Needed: 500,000 a year of a centrifuge tube's hanging sample holder. Heights are from the tube's rim.

- Tube: rim 15.8 to 16.9 mm across; bore 14.8 mm at −2, 13.9 mm at −71.5.
- Cap: a 16.35 mm bead presses down to +2.96; inside clearance 17.5 mm.
- Two opposite membranes, 7.4 x 29.8 x 0.2 mm, each under a clear ABS plate, 10.6 x 33 mm. Plate seats centre at −54.5, 2.8 mm off the axis, leaning 3 degrees outward going up. Each plate's pocket is 7.9 x 30.3 mm; a ring clamps the membrane 0.76 mm above the seat, round a 5.9 x 27 mm opening.
- Holds 4 mL, also spun at 30 degrees; 30 to 60 µL stays below the openings.
- Air returns from tube to mouth inside both seals.
- A 1 mm pipette tip reaches the floor.
- Loads: 440 N downward, 17 bar at the foot.
- Gloved fingers lift it out.
- Water, buffers, brief 70% ethanol; 0 to 50 °C.

The plates are clear ABS and must join without a leak, so the body is injection moulded in the same resin and can be welded to them.

A round reservoir with a 12 mm bore narrows to a wedge, whose faces give the 3 degree seats. Broad walls are 1 mm and side walls 1.5 mm. On each seat a land 0.6 mm high carries the membrane and locates the plate. With the membrane it stands 0.8 mm high, so the ring squeezes it by 0.04 mm. The closed pocket under the windows keeps about 42 µL, and its floor is 1.9 mm wide for the tip.

The flange is 17.2 mm across and 3 mm thick, enough to pinch. A gusset and a 0.4 mm fillet support its root, the place to watch in a spin test. One 0.7 mm pinhole passes air through the flange, outside the reservoir's wall, which stays whole so that a tilted sample keeps its room.

The part in CadQuery (millimetres):

```python
"""Insert body. Z runs up from the tube's tip; the tube's rim, the brief's zero, is at RIM_Z."""

from math import radians, tan
import cadquery as cq

LENGTH = 122
CORNER_R = 0.4  # inside corners of the mouldings
RIM_Z = 117.5
LEAD_W, LEAD_H = 0.5, 2  # lead-in of the mouths
RESERVOIR_D = 14.4
BORE_D, WALL, SIDE_WALL, DRAFT = 12, 1, 1.5, 0.5
FLANGE_D, FLANGE_T = 17.2, 3  # it stands above the tube, to be pinched
GUSSET_W = 0.35  # a cone under the flange, within the tube's lead-in
TOP_Z = RIM_Z + FLANGE_T
VENT_D, VENT_DRAFT = 0.7, 1
SHOULDER_Z, SHOULDER_ANGLE = 80, 30
SHOULDER_R = 1
FOOT_Z, FOOT_W, FOOT_T, FOOT_R = 46, 11.3, 3.8, 3.5
TILT = 3  # of each membrane from the axis
PANEL_UP = 17  # from the foot to the middle of the window
WINDOW = (5.9, 27, 1)  # 3.17 cm2 of membrane in all
LAND = (7.6, 30, 1.5)
LAND_H = 0.6
LAND_DRAFT = 5
SIDE_DRAFT = 8
FRONT = cq.Location((0, -FOOT_T / 2, FOOT_Z), (1, 0, 0), 90 + TILT) * cq.Location((0, PANEL_UP, 0))
PANELS = [FRONT, cq.Location((0, 0, 0), (0, 0, 1), 180) * FRONT]


def slope(degrees):
    return tan(radians(degrees))


def rounded_rect(width, height, radius):
    return cq.Sketch().rect(width, height).vertices().fillet(radius).reset()


def insert_round(diameter):
    """A drafted round of this diameter at the tube's rim."""
    foot_r, top_r = (diameter / 2 + (z - RIM_Z) * slope(DRAFT) for z in (FOOT_Z, TOP_Z))
    return cq.Workplane(obj=cq.Solid.makeCone(foot_r, top_r, TOP_Z - FOOT_Z, cq.Vector(0, 0, FOOT_Z)))


def insert_hull(diameter, width, inset=0):
    """The round, cut to the wedge's two outlines less the inset."""
    hull = insert_round(diameter)
    for plane, foot, lean, foot_corner in (("YZ", FOOT_T, TILT, 0), ("XZ", width, DRAFT, FOOT_R)):
        waist = foot / 2 + (SHOULDER_Z - FOOT_Z) * slope(lean)
        side = [(foot / 2, FOOT_Z), (waist, SHOULDER_Z),
                (diameter, SHOULDER_Z + (diameter - waist) * slope(SHOULDER_ANGLE)), (diameter, LENGTH)]
        outline = (
            cq.Sketch()
            .polygon([*side, *[(-x, z) for x, z in reversed(side)], side[0]])
            .vertices(">>Y[1]")
            .fillet(SHOULDER_R)
            .reset()
        )
        if foot_corner:
            outline = outline.vertices("<Y").fillet(foot_corner).reset()
        if inset:
            outline = outline.wires().offset(-inset, mode="i").reset()
        hull = hull.intersect(cq.Workplane(plane).placeSketch(outline).extrude(diameter, both=True))
    return hull


def insert_room():
    room = insert_hull(BORE_D, FOOT_W - 2 * (SIDE_WALL - WALL), WALL)
    return room.faces("<Z").edges("|X").fillet(CORNER_R)


def vent():
    """One pinhole through the flange, outside the wall and inside both seals: the tube's air passes under the shut cap to the mouth."""
    depth = FLANGE_T + LEAD_H  # it runs out at the gusset's toe
    y = -((RESERVOIR_D + VENT_D) / 2 - depth * slope(VENT_DRAFT))
    return (
        cq.Workplane(cq.Plane((0, y, TOP_Z), (1, 0, 0), (0, 0, -1)))
        .circle(VENT_D / 2)
        .extrude(depth, taper=VENT_DRAFT)
    )


toe, root = (RESERVOIR_D / 2 - LEAD_H * slope(DRAFT), RIM_Z - LEAD_H), (RESERVOIR_D / 2 + GUSSET_W, RIM_Z)

# Flange and its gusset
section = (
    cq.Sketch()
    .polygon([(0, RIM_Z - LEAD_H), toe, root, (FLANGE_D / 2 - FLANGE_T * slope(DRAFT), RIM_Z),
              (FLANGE_D / 2, TOP_Z), (0, TOP_Z), (0, RIM_Z - LEAD_H)])
    .vertices(cq.NearestToPointSelector((*root, 0)))
    .fillet(CORNER_R)
    .reset()
)
flange = cq.Workplane("XZ").placeSketch(section).revolve(360, (0, 0, 0), (0, 1, 0))
body = insert_hull(RESERVOIR_D, FOOT_W).union(flange).cut(insert_room())

# Lead-in for pipette tips
body = body.faces(">Z").edges(cq.selectors.RadiusNthSelector(0)).chamfer(LEAD_W)
body = body.cut(vent())

for face in PANELS:
    # Land for the membrane's heat seal; it also locates the plate
    land = (
        cq.Workplane(cq.Plane(face))
        .placeSketch(rounded_rect(*LAND))
        .extrude(LAND_H, taper=LAND_DRAFT)
    )
    # Window; the blind pocket below it is the dead stop, about 42 microlitres
    window = (
        cq.Workplane(cq.Plane(face * cq.Location((0, 0, LAND_H), (1, 0, 0), 180)))
        .placeSketch(rounded_rect(*WINDOW))
        .extrude(LAND_H + WALL + CORNER_R, taper=SIDE_DRAFT)
    )
    body = body.union(land).cut(window)

result = body
```
